A welding torch hangs below a robot's tool face, gripped at its upper end. The grip closes on an insulating bush, 34 mm across, that surrounds the live torch body; the bush has a 39 mm collar, which must bear against the grip's underside 103 mm below the tool face. A flat bar, 32 mm wide, carries the grip. It touches it in a plane 31 mm behind the torch's axis, held by four M5 screws in an 18 x 14 mm pattern centred 89.5 mm below the tool face, and its ledge rests on the grip's top, 76 mm below the tool face. A 4 mm insulating dowel at the pattern's centre runs through to the torch and sets its angle. The torch must not turn under 11 N m, yet come out without prising once the bar is off. Heat and spatter surround it. 400 a year.

The grip has to open without prising, so I use a split block, milled from 6061-T6 and anodised. It is 27 mm high, which fills the space between the bar's ledge and the bush's collar.

The 34 mm bore leaves 6 mm walls at the sides of a 46 mm wide block. These flex when the 2 mm slit at the front is drawn together. An M5 screw crosses the slit 22 mm from the axis, its head sunk in a 9.5 mm well. With 5 kN in it and 0.15 friction, the two halves hold about 2 x 0.15 x 5,000 x 0.017 = 25.5 N m against 11.

The back is a flat face with four M5 threads, 10 mm deep. Between them a 4 mm reamed hole runs into the bore for the dowel, so the torch returns to the same angle. The block narrows toward front and back, which saves weight and leaves room round the torch.

The model, in CadQuery:

```python
"""Torch clamp. The torch's axis is z, the tool face lies at z = -100, and the bar is on the -x side."""

import math
import cadquery as cq

DRILL_POINT = 140  # carbide drills on the mill and lathe
LEAD_IN = 0.5
PITCH = 0.8  # M5
CLEARANCE = 5.5
RING_FLAT = -31
CLAMP_TOP = -176
CLAMP_BOTTOM = -203
CLAMP_WIDE = 46
CLAMP_FRONT = 30
CLAMP_BORE = 34
SLIT = 2
CLAMP_MIDDLE = (CLAMP_TOP + CLAMP_BOTTOM) / 2
CLAMP_HALF = [(CLAMP_FRONT - 3, 10), (13, CLAMP_WIDE / 2 - 3), (-14, CLAMP_WIDE / 2 - 3), (RING_FLAT + 3, 15)]
CLAMP_PLAN = CLAMP_HALF + [(x, -y) for x, y in reversed(CLAMP_HALF)]
PINCH = [(22, CLAMP_MIDDLE)]

# Body with the torch bore and its lead-in
clamp = (
    cq.Workplane("XY", origin=(0, 0, CLAMP_BOTTOM))
    .polyline(CLAMP_PLAN)
    .close()
    .offset2D(3)
    .moveTo(0, 0)
    .circle(CLAMP_BORE / 2)
    .extrude(CLAMP_TOP - CLAMP_BOTTOM)
    .faces(">Z")
    .edges("%CIRCLE")
    .edges(cq.selectors.RadiusNthSelector(-1))
    .chamfer(LEAD_IN)
)

# Slit
slit = cq.Workplane("XY", origin=(0, 0, CLAMP_MIDDLE)).box(
    CLAMP_FRONT + 1, SLIT, CLAMP_TOP - CLAMP_BOTTOM + 2, centered=(False, True, True)
)
clamp = clamp.cut(slit)

# Blind M5 taps in the back
tap_r, drill_r = 5 / 2, (5 - PITCH) / 2
drill_depth = 10 + 3 * PITCH
tip = drill_depth + drill_r / math.tan(math.radians(DRILL_POINT / 2))
tap = (
    cq.Workplane("XZ")
    .polyline([(0, 0), (tap_r, 0), (tap_r, 10), (drill_r, 10), (drill_r, drill_depth), (0, tip)])
    .close()
    .revolve(360, (0, 0), (0, 1))
    .val()
)
taps_back = (
    cq.Workplane("YZ", origin=(RING_FLAT, 0, CLAMP_MIDDLE))
    .rarray(18, 14, 2, 2)
    .eachpoint(lambda loc: tap.moved(loc), useLocalCoordinates=True)
)
clamp = clamp.cut(taps_back)

# Key hole, from the back into the bore
key_hole = (
    cq.Workplane("YZ", origin=(RING_FLAT, 0, CLAMP_MIDDLE))
    .circle(4 / 2)
    .extrude(1 - CLAMP_BORE / 2 - RING_FLAT)
)
clamp = clamp.cut(key_hole)

# Pinch screw: counterbore and clearance hole on one side of the slit, M5 thread on the other
clamp = (
    clamp.copyWorkplane(cq.Workplane("XZ", origin=(0, -CLAMP_WIDE / 2, 0)))
    .pushPoints(PINCH)
    .cboreHole(CLEARANCE, 9.5, CLAMP_WIDE / 2 - 9, depth=CLAMP_WIDE / 2 - 0.5)
)
pinch_tap = cq.Workplane("XZ").pushPoints(PINCH).circle(5 / 2).extrude(-21)
clamp = clamp.cut(pinch_tap)

result = clamp
```
